- Front half of the domed cover over a screen's tilt drive.
- Datum: the middle of the tilt axis; x along the axis, y forward, z up.
- Rear half: meets this one at y = 0, with screw bosses at x = ±45, z = -48. Its outer radius is 56 mm, and 56.6 at the foot.
- Drive support: M3 threads in faces at y = 14, x = ±30, z = -50.
- Tray floor at z = -69. A round upstand on it has a radius of 54.1 and ends at z = -63.
- The screen's stem, in a sleeve that measures 36.3 x 29.3 mm at the dome's skin, passes forward and swings from 15° down to 55° up.
- A shroud turns with it: radius 52.8 inside the dome, with a keel of radius 62 and half width 17.9 below the stem.
- No gap over 4 mm at the slot's foot or beside the keel.
- Hand pushes of 20 N; wiped daily; 2,000 a year.

Between the shroud at 52.8 mm and the outer skin at 56 mm there is room for a 2 mm wall and 1.2 mm of running gap. I mould it in ABS, with the mould opening forward.

The stem needs a slot, 38 mm wide, from z = -32 up and over the top to 14.5 mm ahead of the axis. It flares by 1° for the mould. The slot's foot is placed for the keel: its inner edge lies about 63.3 mm from the axis's centre, so a keel of 62 mm passes it at 1.3 mm at every angle. The sides stay under 3 mm from the keel. The slot's outer edges are bevelled 1.2 mm.

All four screws go in from the front, through wells 10 mm across. Two reach the rear half's bosses and two the drive's support, so the dome can't turn when pushed. The foot stays 0.6 mm above the tray and surrounds its upstand.

CAD program (build123d, mm):

```python
"""Front neck shell."""

import math
from build123d import *

THIN_WALL = 2.0  # tray and neck
SIDES = (-1, 1)
TRAY_TOP = 782
TILT_Z = 851
NECK_R = 56
NECK_FOOT_R = 56.6
WELL_D = 10
WELL_BORE = 6.6
WELL_FLOOR = 2
CLEAR = {2: 2.4, 2.5: 2.9, 3: 3.4, 4: 4.5, 5: 5.5}
WELL_PLAY = 0.4  # more in a well's hole, to set a shell by


def polar(r, degrees):
    return r * math.cos(math.radians(degrees)), r * math.sin(math.radians(degrees))


def both(*points):
    """Each point and its mirror image across the robot."""
    return [(s * p[0], *p[1:]) for p in points for s in SIDES]


CHEEK_FRONT = 14
NECK_GAP = 0.6  # over the tray; it takes the gates' stubs
NECK_FOOT, NECK_SCREWS, NECK_CHEEK_SCREWS, NECK_SLOT = TRAY_TOP + NECK_GAP - TILT_Z, both((45, -48)), both((30, -50)), (19, 14.5, -32)  # slot: half width, rear end, foot
SLOT_BEVEL = 1.2


def tan(degrees):
    return math.tan(math.radians(degrees))


Y = Vector(0, 1, 0)
Z = Vector(0, 0, 1)
CUT = Mode.SUBTRACT


def spot(u, v, across, at):
    """A point of a sketch that lies across an axis: (y, z) across X, (x, z) across Y, (x, y) across Z."""
    return Vector(at, u, v) if across.X else Vector(u, at, v) if across.Y else Vector(u, v, at)


def sketch(points, across=Z, at=0.0):
    """A closed outline; a third number rounds that corner."""
    runs = []
    for k, point in enumerate(points):
        before, here, after = (spot(*p[:2], across, at) for p in (points[k - 1], point, points[(k + 1) % len(points)]))
        if len(point) > 2 and point[2]:
            a, b = (before - here).normalized(), (after - here).normalized()
            half = math.acos(a.dot(b)) / 2
            runs.append((here + a * (point[2] / math.tan(half)), here + (a + b).normalized() * (point[2] / math.sin(half) - point[2]), here + b * (point[2] / math.tan(half))))
        else:
            runs.append((here,))
    edges = []
    for k, run in enumerate(runs):
        edges += [Edge.make_line(runs[k - 1][-1], run[0]), *([Edge.make_three_point_arc(*run)] if len(run) > 1 else [])]
    return Face(Wire(edges))


def rect(u0, u1, v0, v1, r=0.0, grow=0.0):
    r = r and r + grow
    return [(u0 - grow, v0 - grow, r), (u1 + grow, v0 - grow, r), (u1 + grow, v1 + grow, r), (u0 - grow, v1 + grow, r)]


def drafted(outline, across, start, end, degrees):
    """The two sketches of a drafted block; outline(grow) gives its points."""
    return [sketch(outline(0), across, start), sketch(outline(abs(end - start) * tan(degrees)), across, end)]


def peg(start, way, length, d, degrees=0.6):
    """A round boss or hole that widens (or, at a negative angle, narrows) along its way."""
    return Solid.make_cone(d / 2, d / 2 + length * tan(degrees), length, Plane(Vector(start), z_dir=way))


def well_hollows(seats, way, length, size=3, bore=WELL_BORE):
    """The room for the head and the shank of a screw that is sunk in a well."""
    return [peg(Vector(p) + way * WELL_FLOOR, way, length, bore) for p in seats] + [Solid.make_cylinder((CLEAR[size] + WELL_PLAY) / 2, WELL_FLOOR + 1, Plane(Vector(p) - way, z_dir=way)) for p in seats]


def dome_section(inset, foot=NECK_FOOT):
    r = NECK_R - inset
    edge = [(0, 0, r), (0, 0, foot), (NECK_FOOT_R - inset, 0, foot), (r, 0, 0)]
    return Face(Wire([*(Edge.make_line(a, b) for a, b in zip(edge, edge[1:])), Edge.make_three_point_arc(edge[-1], spot(*polar(r, 45), Y, 0), edge[0])]))


def dome(side, bosses):
    turn = Axis((0, 0, 0), Z * side)
    with BuildPart() as room:
        revolve(dome_section(THIN_WALL, NECK_FOOT - 1), turn, 180)
        add(bosses, mode=CUT)
    with BuildPart() as piece:
        revolve(dome_section(0), turn, 180)
        add(room.part, mode=CUT)
    return piece.part


NECK_SEATS = [(x, 0, z) for x, z in NECK_SCREWS] + [(x, CHEEK_FRONT, z) for x, z in NECK_CHEEK_SCREWS]

half, rear, foot = NECK_SLOT
with BuildPart() as piece:
    add(dome(1, [peg(p, Y, 45, WELL_D) for p in NECK_SEATS]))
    add(well_hollows(NECK_SEATS, Y, 45), mode=CUT)
    loft(drafted(lambda g: rect(-half, half, foot, 70, 2, g), Y, rear, 60, 1), ruled=True, mode=CUT)
    outside = lambda p: Vector(p.X, p.Y, max(p.Z, 0)).length > NECK_R - 0.1
    chamfer([edge for edge in piece.edges(Select.NEW) if outside(edge @ 0.5)], SLOT_BEVEL)

result = piece.part
```
